- Job: a lit push button on top of a robot's head, which a child finds by touch and presses with a finger or a palm.
- It works a small switch on the board below. The plunger's top is 4.3 mm above the board, and it clicks after 0.25 mm.
- The housing above has a rectangular opening, 14.4 by 11.4 mm with 3.2 mm corners, centred over the switch. Its skin is 1.6 mm thick, gently arched, with the top about 14 mm above the board.
- The button goes in from below, before the board, and must not fall or be pulled out through the opening.
- It must not jam when pressed at a corner.
- LEDs on the board light it from below, like the housing round it.
- 10,000 a year.

To glow like its surroundings, the button is moulded in diffusing polycarbonate. Its cap is 14 by 11 mm before draft, which leaves 0.15 to 0.17 mm all round, and it follows the housing's arch 0.4 mm proud. A finger finds it, and it still stands 0.15 mm proud when the switch clicks.

A flange 1 mm wider on every side keeps it in, with 0.3 mm of play under the skin. A central pillar reaches down to the plunger.

One pillar alone would let the button tip at a corner press. Four legs near the corners end 0.6 mm above the board. After the click they are still 0.35 mm clear, so they steal no travel from a square press and land only when the button tips. The price is that a hard, square press goes into the switch, which needs an overload test. Pressed right at a corner, the button tips until the flange's far corner meets the skin, and the near leg lands with the plunger about 0.21 mm down, just short of the click. The button then turns on that leg: a finger 1 mm in from the cap's corner has an arm of 1.5 mm about it, against the plunger's 7.4 mm, so the click takes about five times the force of a square press. To a child that is a jam, and it misses the need. The legs must end 0.8 mm above the board, not 0.6 mm: a corner press then clicks with the near leg still 0.13 mm clear. The cap is hollowed underneath, so it sinks less and passes more light. The pillar is still 2.8 mm thick where it meets the 2 mm cap, and can leave a shallow sink mark on top. If that shows on the first mouldings, the pillar must become a cross of 1 mm ribs.

CAD program (build123d, mm):

```python
"""Head button, in the robot's coordinates: the board's top is at z = 221.6 (CREST_FOOT), and the switch's axis at x = 0, y = -4. The crest is the housing above."""

import math
from functools import cache
from build123d import *

DRAFT = 0.6  # ribs, bosses and bores of the mouldings, degrees
CREST_ROWS = ((-27, 235.4), (-19, 234.8), (-11, 235.2), (-3, 235.8), (5, 234.8), (13, 231.2))
CREST_HALF = 14.4
CREST_ARCH = 2
CREST_WALL, CREST_FOOT = 1.6, 221.6
CAMERA_Z = 227
BUTTON_Y, BUTTON_SIZE, BUTTON_PROUD = -4, (14, 11), 0.4
BUTTON_PLAY = 0.3
BUTTON_LEG_GAP = 0.6
TACT_HIGH = 4.3
BUTTON_LEGS = (12.6, 9.8)


def lines(*points):
    return [Edge.make_line(a, b) for a, b in zip(points, points[1:])]


@cache
def crest_dome(depth):
    """All that lies deeper than depth under the crest's top."""
    def section(y, z):
        half, z = CREST_HALF + 2, z - depth
        low = z - CREST_ARCH * (half / CREST_HALF) ** 2
        return Wire([Edge.make_bezier((half, y, low), (0, y, 2 * z - low), (-half, y, low)), *lines((-half, y, low), (-half, y, 205), (half, y, 205), (half, y, low))])
    return Solid.make_loft([section(y, z) for y, z in CREST_ROWS])


def stud(at, way, length, d, draft=DRAFT):
    """A boss or a core pin, d across where it starts, that widens by its draft along way."""
    plane = Plane(at, z_dir=way)
    if not draft:
        return Solid.make_cylinder(d / 2, length, plane)
    return Solid.make_cone(d / 2, d / 2 + length * math.tan(math.radians(draft)), length, plane)


UP = (0, 0, 1)

base, (wide, long) = CAMERA_Z + 5, BUTTON_SIZE
with BuildPart() as flange:
    with BuildSketch(Plane.XY.offset(base)):
        with Locations((0, BUTTON_Y)):
            RectangleRounded(wide + 2, long + 2, 4)
    extrude(amount=4)
    add(crest_dome(CREST_WALL + BUTTON_PLAY), mode=Mode.INTERSECT)
with BuildPart() as button:
    with BuildSketch(Plane.XY.offset(base + 6)):
        with Locations((0, BUTTON_Y)):
            RectangleRounded(wide, long, 3)
    extrude(amount=-6, taper=-DRAFT)
    add(crest_dome(-BUTTON_PROUD), mode=Mode.INTERSECT)
    add(flange.part)
    with BuildSketch(Plane.XY.offset(base)):
        with Locations((0, BUTTON_Y)):
            RectangleRounded(wide - 3, long - 3, 1.5)
    extrude(amount=2.2, taper=DRAFT, mode=Mode.SUBTRACT)
    add(stud((0, BUTTON_Y, CREST_FOOT + TACT_HIGH), UP, base + 2.4 - CREST_FOOT - TACT_HIGH, 2.6))
    with BuildSketch(Plane.XY.offset(base)):  # legs clear the board when the switch clicks, and land only if the button tips
        with Locations((0, BUTTON_Y)):
            with GridLocations(*BUTTON_LEGS, 2, 2):
                Circle(1)
    extrude(amount=CREST_FOOT + BUTTON_LEG_GAP - base, taper=DRAFT)

result = button.part
```
